- Takes 82 N m from a gear's output ring inward to the hub of a torque sensor, in grease; 3,000 a year.
- Zero is the clamping face toward the sensor; minus is rearward.
- Sensor hub: 41 across, with a 0.2 friction shim; pilot bore 25 H6, ending at +4.2. M4 threads on a 33 circle at 2, 38, 74, 146, 182, 218, 254 and 326°; 4 mm dowels at 110 and 290°. Outside 41 mm, the sensor's beams lie 0.2 ahead of zero and must not be touched.
- Gear ring: seats at −6.3, 65 across; spigot 54.01, 2.8 high; sixteen M3 clearance holes on a 59 circle at 22.5°k.
- Wave generator: turns at 2,525 rpm from −4.3 rearward. It carries a 22 mm lip seal with lips at −7.4 and −9.9, which keeps grease from the middle.
- A cable tube, 19.04 outside and 17 inside, is held here, its front end at +1.7.

Three jobs meet here: passing torque, centring the gear and sealing the cable bore. One piece of 42CrMo4, turned from bar, does all three.

The web is 3.3 thick. Its M4 screws are countersunk because the wave generator turns 1 mm behind it. On the screw circle, 82 / 0.0165 = 4,970 N acts on about 157 mm² of metal between the holes, or 32 MPa. Outside 41 mm the front face steps back 0.3, so only the sensor's hub is clamped and the beams stay free.

The rim is 6 thick for a full M3 thread. A 54 mm pilot in it centres the gear ring, and a 25.01 spigot centres the disc in the sensor.

The 22 mm neck is the seal's track. It runs at about 2.9 m/s, so it is hardened to 52 HRC and ground, with a 20° cone to lead the lips on. Inside it, a 19 mm seat grips the tube over 15 mm with 0.04 of interference.

The part in FreeCAD (millimetres):

```python
"""Drive disc. Takes the circular spline's torque inward to the sensor's hub, clear of the beams; its neck shuts the grease off from the bore and holds the cable tube.

The part's z = 0 is its clamping face. A name that ends in _AT is a station measured from the actuator's output face, 10.7 ahead of that."""

import math
import FreeCAD as App
import Part
from FreeCAD import Vector

TIGHT = 0.01  # oversize of the spigot, so that no play takes the gear off centre: grade 5 if ground, 6 if turned
DOWEL_PLAY = 0.05
EDGE = 0.3  # edge break
LEAD_IN = 0.5
CLEAR = {2: 2.2, 2.5: 2.7, 3: 3.4, 4: 4.5}
CSK_D = {3: 6.72, 4: 8.96}  # ISO 10642 heads
BORE = 17
SENSOR_HUB_D = 39
BEAM_ANGLES = [20 + 90 * k for k in range(4)]
WEB_BACK = 10.5
WINDOW_LEDGE = 1
DISC_PCD, DISC_SCREW_ANGLES = 33, [BEAM_ANGLES[k] + 36 * n for k in (1, 3) for n in range(1, 5)]
FRICTION_D = SENSOR_HUB_D + 2 * WINDOW_LEDGE
FRICTION_T = 0.2
PIN_D = 4
PIN_ANGLES = BEAM_ANGLES[1::2]
DISC_PILOT_D = 25
DISC_PILOT_AT = -6.5
DISC_AT, DISC_WEB, DISC_RELIEF, DISC_RIM = -WEB_BACK - FRICTION_T, 3.3, 0.3, 6
NECK_D, NECK_AT, NECK_TIP_D, NECK_CONE_ANGLE = 22, -21.5, 20, 20  # the disc's hardened neck, on which the tube seal runs, and its lead-in
SPLINE_AT = DISC_AT - DISC_RELIEF - DISC_RIM
SPLINE_D = 65
SPLINE_PILOT = 54
SPLINE_PCD, SPLINE_ANGLES = 59, [22.5 * k for k in range(16)]
TUBE_D = 19
TUBE_AT = -9


def polar(radius, angle):
    return radius * math.cos(math.radians(angle)), radius * math.sin(math.radians(angle))


def bolt_circle(pcd, angles):
    return [polar(pcd / 2, a) for a in angles]


def cone_length(d, small_d, angle):
    return (d - small_d) / 2 / math.tan(math.radians(angle))


def on_back(z, points):
    return [Vector(x, y, z) for x, y in points]


def broken(corners):
    """The points (r, z) of a section whose corners (r, z, chamfer) are chamfered."""
    points = []
    for before, (r, z, *cut), after in zip(corners[-1:] + corners, corners, corners[1:] + corners):
        if not cut:
            points.append((r, z))
            continue
        for other in (before, after):
            share = cut[0] / math.dist((r, z), other[:2])
            points.append((r + (other[0] - r) * share, z + (other[1] - z) * share))
    return points


def section(corners):
    """Half section of a round piece."""
    points = [Vector(r, 0, z) for r, z in broken(corners)]
    return Part.Face(Part.makePolygon(points + points[:1]))


def plain_hole(place, d, depth, mouth=0.2):
    """A hole with a chamfered mouth, going up from its place."""
    cone = Part.makeCone(d / 2 + mouth, d / 2, mouth, place)
    return cone.fuse(Part.makeCylinder(d / 2, depth - mouth, place + Vector(0, 0, mouth)))


def countersunk_hole(place, size, depth):
    return plain_hole(place, CLEAR[size], depth, (CSK_D[size] - CLEAR[size]) / 2)


DISC_SPIGOT, DISC_SPIGOT_D = DISC_PILOT_AT - DISC_AT - 0.2, DISC_PILOT_D + TIGHT  # stops short, so that the screws clamp the disc's face
DISC_BACK, NECK_Z = SPLINE_AT - DISC_AT, NECK_AT - DISC_AT
NECK_TIP_Z = NECK_Z - cone_length(NECK_D, NECK_TIP_D, NECK_CONE_ANGLE)
DISC_SECTION = [
    (BORE / 2, DISC_SPIGOT, LEAD_IN), (DISC_SPIGOT_D / 2, DISC_SPIGOT, EDGE), (DISC_SPIGOT_D / 2, 0), (FRICTION_D / 2, 0), (FRICTION_D / 2 + DISC_RELIEF, -DISC_RELIEF),
    (SPLINE_D / 2, -DISC_RELIEF, EDGE), (SPLINE_D / 2, DISC_BACK, EDGE), (SPLINE_PILOT / 2, DISC_BACK, EDGE), (SPLINE_PILOT / 2, -DISC_WEB), (NECK_D / 2, -DISC_WEB),
    (NECK_D / 2, NECK_Z), (NECK_TIP_D / 2, NECK_TIP_Z), (TUBE_D / 2, NECK_TIP_Z, 0.2), (TUBE_D / 2, TUBE_AT - DISC_AT), (BORE / 2, TUBE_AT - DISC_AT, EDGE)]

disc = section(DISC_SECTION).revolve(Vector(0, 0, 0), Vector(0, 0, 1), 360)
holes = [countersunk_hole(p, 4, DISC_WEB) for p in on_back(-DISC_WEB, bolt_circle(DISC_PCD, DISC_SCREW_ANGLES))]
holes += [plain_hole(p, PIN_D + DOWEL_PLAY, DISC_WEB) for p in on_back(-DISC_WEB, bolt_circle(DISC_PCD, PIN_ANGLES))]
holes += [plain_hole(p, 3, DISC_RIM, 0.1) for p in on_back(DISC_BACK, bolt_circle(SPLINE_PCD, SPLINE_ANGLES))]

result = disc.cut(holes)
Part.show(result)
```
